The start key is the round one in the middle of a toy robot's keypad, and the one that gets hit hardest.

Heights are from the top face of the circuit board under it, on the key's axis.

- Switch on the board: 6 × 6 mm, leads 9 mm across, plunger tip at 5.0 mm. It works at 1 N, makes contact after 0.5 mm and is at its end after 1.1 mm.
- Keypad deck: hole 21.5 mm across, underside at 6.6 mm, outer skin at 10.8 mm.
- Flanges of the next keys begin 12.25 mm from the axis.
- Ribs support the board from below, along lines 9 mm ahead of and behind the axis, from 3 mm outward on each side.
- A press of 110 N must not reach the switch's end stop.
- The key may turn in its hole, and it must not come out upward.
- Blue, easy to find by touch. 60,000 a year.

110 N would crush a switch made for 1 N, so the key needs its own stop between 0.5 and 1.1 mm of travel. I take 0.8 mm. Since the key can turn, separate feet could miss the ribs. A round skirt crosses them in any position. It is 21 mm across, about 1.1 mm thick at its edge, and carries 110/69 = 1.6 MPa when it bears all round; over the ribs it is more, with plenty in hand.

A 3 mm post in the middle works the switch. The flange, 22.5 mm across, holds the key under the deck with 0.3 mm free, so tolerances can't keep the switch pressed. It clears the next keys' flanges by 1 mm.

The top stands 2.7 mm above the skin and has a shallow dish about 10 mm across, which a finger finds without looking. Walls are 1.2 mm, and the top is 1.6 mm thick under the dish. It is moulded in blue ABS, so handling can't wear the colour off.

The part in build123d (millimetres):

```python
"""OK key, which starts the robot. It is free to turn, so it lands on a round skirt and not on legs.

The key's axis is x = y = 0, z points up, and the top face of the circuit board lies at z = 124.8.
"""

import math
from build123d import *

UP = (0, 0, 1)
DOWN = (0, 0, -1)
RIGHT = (1, 0, 0)
SIDES = (1, -1)
DRAFT = 0.6
HEAD_Z = 114.6
KEY_TOP = HEAD_Z + 23.7
KEY_DECK_Z = HEAD_Z + 16.8
KEY_LIFT = 0.3  # a key lies on its switch this far under its stop, so that no tolerance holds a switch down
KEY_FLANGE = 0.75
KEY_FLANGE_T = 1
KEY_WALL = 1.2
KEY_TOP_T = 1.6
KEY_POST_D = 3
KEY_EDGE = 0.9
OK_D = 21
OK_EDGE = 1.4
OK_DISH_R = 25
OK_DISH_DEPTH = 0.5
TACT_H = 5
KEY_TRAVEL, KEY_LEG_D, KEY_LEG_SPAN = 0.8, 2.4, 9  # after this travel the skirt lands on the board; the other two sizes are for keys with legs
KEY_FOOT_Z, KEY_POST_OUT = KEY_DECK_Z - KEY_LIFT - KEY_FLANGE_T, 0.3
KEY_POST_Z = KEY_FOOT_Z - KEY_POST_OUT
KEY_LEG_Z = KEY_POST_Z - TACT_H + KEY_TRAVEL


def tan(degrees):
    return math.tan(math.radians(degrees))


def facing(at, way):
    """The plane through a point that looks along a main axis."""
    return Plane(at, x_dir=UP if way[0] else RIGHT, z_dir=way)


def peg(at, way, d, length, draft=DRAFT):
    """A round post or core pin, d across at its start; a negative draft widens it."""
    if not draft:
        return Solid.make_cylinder(d / 2, length, facing(at, way))
    return Solid.make_cone(d / 2, d / 2 - length * tan(draft), length, facing(at, way))


def grown(sketch, amount):
    """An outline moved outward, or inward by a negative amount."""
    return Face(sketch.face().outer_wire().offset_2d(amount, kind=Kind.INTERSECTION)) if amount else sketch.face()


def prism(sketch, plane, length, draft=DRAFT):
    """An outline drawn on XY, extruded from a plane with draft; a negative draft widens it."""
    block = Solid.extrude(sketch.face(), (0, 0, length))
    if draft:
        block = block.draft(block.faces().sort_by(Axis.Z)[1:-1], Plane.XY, draft)
    return plane.location * block


def ball(at, radius):
    return facing(at, RIGHT).location * Solid.make_sphere(radius)


def ok_outline():
    with BuildSketch() as outline:
        Circle(OK_D / 2)
    return outline.sketch


def key(outline, switch, across=None, slope=0, rise=0, edge=KEY_EDGE, top=KEY_TOP_T):
    """A hollow key with a flange and a post, about the OK key's axis; two legs and a sloping top are options that the OK key does without."""
    foot, reach = KEY_FOOT_Z, math.hypot(*switch)
    outward = Vector(*switch).normalized() if reach else Vector(RIGHT)
    crown = Plane(outward * reach + Vector(0, 0, KEY_TOP + rise - 0.1 * slope), z_dir=Vector(UP) + outward * tan(slope))
    height = KEY_TOP + rise - foot + 2
    hollow = prism(grown(outline, -KEY_WALL), facing((0, 0, foot), UP), height, 1).split(crown.offset(-top), Keep.BOTTOM)
    with BuildPart() as cap_:
        add(prism(outline, facing((0, 0, foot), UP), height, 1))
        split(bisect_by=crown, keep=Keep.BOTTOM)
        fillet(cap_.faces().sort_by(Axis.Z)[-1].edges(), edge)
        add(prism(grown(outline, KEY_FLANGE), facing((0, 0, foot), UP), KEY_FLANGE_T, 0))
        for s in SIDES if across else ():
            leg = Vector(*switch, KEY_LEG_Z) + across * s * KEY_LEG_SPAN
            add(peg(leg, UP, KEY_LEG_D, foot - KEY_LEG_Z, -DRAFT))
            hollow -= peg(leg, UP, KEY_LEG_D, 2 * height, -DRAFT)
        add(hollow, mode=Mode.SUBTRACT)
        add(peg((*switch, KEY_POST_Z), UP, KEY_POST_D, crown.origin.Z - KEY_POST_Z - 1, -DRAFT))
    return cap_.part, crown


blank, _ = key(ok_outline(), (0, 0), edge=OK_EDGE, top=KEY_TOP_T + OK_DISH_DEPTH)
foot, skirt = (0, 0, KEY_FOOT_Z), KEY_FOOT_Z - KEY_LEG_Z
with BuildPart() as ok:
    add(blank)
    add(peg(foot, DOWN, OK_D, skirt) - peg(foot, DOWN, OK_D - 2 * KEY_WALL, skirt, -DRAFT))
    add(ball((0, 0, KEY_TOP + OK_DISH_R - OK_DISH_DEPTH), OK_DISH_R), mode=Mode.SUBTRACT)  # finger dish

result = ok.part
```
